What is needed is the seal between a screw cap and the glass neck of a culture flask. The neck's lip is round, with its crown on a 112.5 mm circle; closed, it stops 2.55 mm below a narrow ridge in the cap's ceiling. The seal must stay in the cap when this is lifted off: at its edge there is a groove 120 mm across and 3.1 mm high behind a ledge of 118 mm bore, and in the middle a round boss of 25.6 mm with a 25.9 mm bead just below the groove's level. It meets splashes of medium and steam at 121 °C, and comes out by hand for washing. The cap should close at about 3 N·m; 3,000 a year.

The closing torque sets the hardness: a stiff gasket on a circle this large would be too hard to close by hand. I use a soft silicone of 30 Shore A, which also bears the steam. At 3 mm thick it is pinched by 0.45 mm, or 15%, with an estimated force of 95 N round the lip.

A flat ring can be die-cut from cured sheet, whose even thickness is what the seal depends on. It is 119.8 mm across, so its edge lies 0.9 mm deep on the ledge and can be tucked in with a finger. The 25 mm hole is stretched 2.4% on the boss and held behind the bead. Both faces are the same, so it can't be fitted upside down.

The part in OpenSCAD (millimetres):

```openscad
// Liner.

$fn = 192;

liner_t = 3;  // silicone of 30 Shore A
liner_d = 119.8;
liner_hole = 25;

linear_extrude(liner_t)
    difference() {
        circle(d = liner_d);
        circle(d = liner_hole);
    }
```
